Each arm of a folding drone hinges downward. This piece keeps the raised arm up while the machine stands on the ground; in flight the joint closes itself.

Datum: x outward along the arm from the joint's face, z up from the arm's axis, in mm.

- It pivots on a 4 mm cross pin at x 69, z 28.5, in a lug 13 wide on the arm.
- It catches a fixed 4 mm cross pin at x 4, z 28.5, in a lug 13 wide on the body. Both pins are 22 long.
- The lugs reach z 33.3 at most. From x 66 to its end at x 85 the arm's lug reaches only z 31.85, which gives the tab room to go down and stops it at 6 degrees. The body's top face lies at z 25.
- A spring, 8 in diameter, pushes up at x 79.
- It engages by itself as the arm is raised, and a thumb frees it within 6 degrees of turn.
- The hanging arm pulls the pins apart with 200 N. Allow 600 N for hard landings.
- Outdoors, wet. 480 a year.

The two pins and the upward spring suggest a rocker: a hook at one end, a thumb tab at the other, and the pivot between them. Pressing the tab at x 98 lifts the hook. One hand must first lift the arm to take its pull off the hook, and then hold it as it comes down: with 200 N on the hook and a friction of 0.2, the tab would need over 90 N, too much for a thumb.

It is a channel turned upside down, 22 mm wide, milled from 7075-T6 flat bar. The alloy is hard enough for a ramp that rubs on a steel pin. The 13.6 mm channel straddles the 13 mm lugs, and its roof at z 33.5 clears them by at least 0.2 mm.

The nose slopes, so it rides over the fixed pin and drops behind it with 0.2 mm of play. The underside of the hook stops 0.4 mm above the body.

The pull runs about 5.6 mm below the centre of the thinnest section, between hook and pivot. At 600 N that gives about 84 MPa, far below the alloy's yield of some 500 MPa. The pivot hole is reamed to 4.1 mm. A 3.5 mm cross hole sits behind the hook.

CAD program (FreeCAD, mm):

```python
"""Latch. A rocker: its ramp rides over the body's fixed pin, the hook drops behind it, and the tab lifts it."""

import math
import FreeCAD as App
import Part
from FreeCAD import Vector

RIGHT = Vector(0, -1, 0)
PLATE_GAP = 50
ROOT_H = PLATE_GAP
LUG_W = 13
LUG_PLAY = 0.6
LUG_FILLET = 5.2
CATCH_X = 4
LATCH_Z = 28.5
LATCH_X = 69
LATCH_W, LATCH_ROOF, LATCH_TOP, LATCH_TIP, LATCH_PIN, LATCH_EYE = 22, 33.5, 36, 98, 4, (17, 3.5)


def outline(points):
    """A face through (x, y) or (x, y, corner radius)."""
    corners = [Vector(p[0], p[1], 0) for p in points]
    bends = []
    for i, p in enumerate(points):
        corner = corners[i]
        if len(p) == 2:
            bends.append([corner])
            continue
        r = p[2]
        back = (corners[i - 1] - corner).normalize()
        ahead = (corners[(i + 1) % len(corners)] - corner).normalize()
        angle = back.getAngle(ahead) / 2
        inward = (back + ahead).normalize()
        start = corner + back * (r / math.tan(angle))
        middle = corner + inward * (r / math.sin(angle) - r)
        end = corner + ahead * (r / math.tan(angle))
        bends.append([start, middle, end])
    edges = []
    for i, bend in enumerate(bends):
        edges.append(Part.LineSegment(bends[i - 1][-1], bend[0]).toShape())
        if len(bend) == 3:
            edges.append(Part.Arc(*bend).toShape())
    return Part.Face(Part.Wire(edges))


def side(points, width):
    """An outline in x and z, centred on y = 0."""
    face = outline(points).rotated(Vector(0, 0, 0), Vector(1, 0, 0), 90)
    return face.translated(Vector(0, -width / 2, 0)).extrude(Vector(0, width, 0))


def slab(x, y, z):
    """A block between pairs of x, y and z."""
    return Part.makeBox(x[1] - x[0], y[1] - y[0], z[1] - z[0], Vector(x[0], y[0], z[0]))


def half(size):
    return -size / 2, size / 2


def drill(x, z, d):
    return Part.makeCylinder(d / 2, LATCH_W + 2, Vector(x, LATCH_W / 2 + 1, z), RIGHT)


LATCH_HOLES = [drill(LATCH_X, LATCH_Z, LATCH_PIN + 0.1), drill(LATCH_EYE[0], LATCH_Z + 1, LATCH_EYE[1])]
HOOK_SLOT = (CATCH_X - LATCH_PIN / 2 - 0.2, CATCH_X + LATCH_PIN / 2 + 0.5)

hook, web, cheek = ROOT_H / 2 + 0.4, LATCH_ROOF - 2.5, LATCH_Z - 5
part = side([(-5.5, LATCH_TOP, 1.5), (-5.5, LATCH_Z + 4), (-1, hook), (25, hook, 2), (32, web, LUG_FILLET),
             (LATCH_X - 11, web, LUG_FILLET), (LATCH_X - 4, cheek, 3), (LATCH_X + 4, cheek, 3),
             (LATCH_X + 11, LATCH_ROOF, LUG_FILLET), (LATCH_TIP, LATCH_ROOF, 1), (LATCH_TIP, LATCH_TOP, 1)], LATCH_W)
part = part.cut(slab((-6, LATCH_TIP), half(LUG_W + LUG_PLAY), (cheek - 1, LATCH_ROOF)))
part = part.cut(slab(HOOK_SLOT, half(LATCH_W), (cheek, LATCH_Z + LATCH_PIN / 2)))
for hole in LATCH_HOLES:
    part = part.cut(hole)

result = part.removeSplitter()
Part.show(result)
```
